- Closes the front of a compressor cabinet 450 wide and 630 high. Gauge, hour meter and drive switch behind it must be readable and the switch within reach.
- Datum: middle of the lower edge on the outer face, seen from the front.
- Frame faces 223.5 to either side have M5 threads 21 behind the datum, 6 and 605 up. Screws go in from the sides.
- Side panels and top cover begin 30.4 behind the outer face.
- Gauge bezel 54 across, 143 left, 508 up, its front 2 behind the outer face.
- Hour meter 48 × 26, 155 right, 559.5 up. Switch 17 × 38, 119 right, 552.5 up; its key stays 3 behind the outer face. A plate closes the space behind both.
- Removable only with a tool; hands touch the edges.
- The cabinet holds 200 V gear: the panel is earthed where it seats on the frame, and must be bare metal there.
- Load: up to 300 N sideways at the upper screws when the cabinet is bumped.
- 1,200 a year.

The panel is a shallow tray of 1.5 mm DC01, laser cut, with flanges at the top and both sides, then powder coated. The inner faces of the side flanges are masked round the four screw holes, since bare metal there earths the panel through the frame. 

The flanges are 30 deep. They reach the screws at 21 and leave an even 0.4 seam to side panels and cover. Four screws hold the panel, all in the side flanges, so the face stays clear.

A sideways bump tries to push the panel out of square: 300 × 599/447 gives about 400 N up or down at each side. One M5 screw in 1.5 mm sheet then presses with 400/(5 × 1.5) = 53 MPa, which the steel bears.

The gauge shows through a 55 hole, 0.5 larger all round than its bezel, so no finger gets past. Meter and switch share one window of 78 × 54. Their bezels are only 3.5 apart, and two openings would leave a weak sliver between them.

Edges that hands touch are broken 0.3.

The model, in CadQuery:

```python
"""Front panel. Built facing -y, with x to the right as seen from the front. GAUGE_X and WINDOW_X count to the left, so they change sign here."""

import cadquery as cq

SIDES = (-1, 1)
CLEAR = {3: 3.4, 4: 4.5, 5: 5.5, 6: 6.6, 8: 9.5}  # clearance holes
WIDTH = 450
DEPTH = 500
HEIGHT = 630
SHEET, SHEET_BEND, SEAM = 1.5, 1.5, 0.4
KNEE = SHEET + SHEET_BEND
EDGE_BREAK = 0.3  # of cut edges that a hand meets; blanks too large for the tumbler are deburred by brush on both faces
HALF = WIDTH / 2
FRONT_FLANGE = 30
SCREW_LOW = 6
SCREW_TOP = 605
FRONT_SCREW_Y = 479
GAUGE_X, GAUGE_H, GAUGE_HOLE = 143, 508, 55
WINDOW_X, WINDOW_H, WINDOW_WIDE, WINDOW_HIGH = -148, 554, 78, 54


def end_panel(flange, screw_y):
    """A face with flanges at the top and sides, toward +y. Origin at the middle of its lower edge."""
    ear = SHEET_BEND - SEAM / 2

    # The face with its side bends and flanges
    panel = (
        cq.Workplane("XY")
        .moveTo(-HALF, flange)
        .lineTo(-HALF, KNEE)
        .tangentArcPoint((KNEE, -KNEE))
        .lineTo(HALF - KNEE, 0)
        .tangentArcPoint((KNEE, KNEE))
        .lineTo(HALF, flange)
        .lineTo(HALF - SHEET, flange)
        .lineTo(HALF - SHEET, KNEE)
        .tangentArcPoint((-SHEET_BEND, -SHEET_BEND))
        .lineTo(KNEE - HALF, SHEET)
        .tangentArcPoint((-SHEET_BEND, SHEET_BEND))
        .lineTo(SHEET - HALF, flange)
        .close()
        .extrude(HEIGHT - KNEE)
    )

    # The face with its top bend and flange
    top = (
        cq.Workplane("YZ")
        .moveTo(0, 0)
        .lineTo(0, HEIGHT - KNEE)
        .tangentArcPoint((KNEE, KNEE))
        .lineTo(flange, HEIGHT)
        .lineTo(flange, HEIGHT - SHEET)
        .lineTo(KNEE, HEIGHT - SHEET)
        .tangentArcPoint((-SHEET_BEND, -SHEET_BEND))
        .lineTo(SHEET, 0)
        .close()
        .extrude(HALF - KNEE, both=True)
    )
    panel = panel.union(top)

    # The flanges reach past the bends to close the corners
    panel = panel.union(
        cq.Workplane("XY", origin=(0, KNEE, HEIGHT - SHEET))
        .box(WIDTH - 2 * SEAM, flange - KNEE, SHEET, centered=(True, False, False))
    )
    for side in SIDES:
        panel = panel.union(
            cq.Workplane("XY", origin=(side * (HALF - SHEET / 2), KNEE, 0))
            .box(SHEET, flange - KNEE, HEIGHT - KNEE + ear, centered=(True, False, False))
        )

    screws = (
        cq.Workplane("YZ")
        .pushPoints([(screw_y, h) for h in (SCREW_LOW, SCREW_TOP)])
        .circle(CLEAR[5] / 2)
        .extrude(WIDTH, both=True)
    )
    return panel.cut(screws)


part = end_panel(FRONT_FLANGE, DEPTH - FRONT_SCREW_Y)
part = part.cut(
    cq.Workplane("XZ").center(-GAUGE_X, GAUGE_H).circle(GAUGE_HOLE / 2).extrude(-SHEET)
)
part = part.cut(
    cq.Workplane("XZ").center(-WINDOW_X, WINDOW_H).rect(WINDOW_WIDE, WINDOW_HIGH).extrude(-SHEET)
)

# Break the cut edges on both faces of the sheet, except in the corner seams and at the screw holes
openings = part.edges(cq.selectors.BoxSelector((-200, -1, 450), (200, SHEET + 1, 600)))
part = (
    part.edges("<Z or >Y or (|Y and (>Z or <X or >X))")
    .add(openings)
    .filter(lambda e: e.Length() > SHEET + 0.1)
    .chamfer(EDGE_BREAK)
)

result = part
```
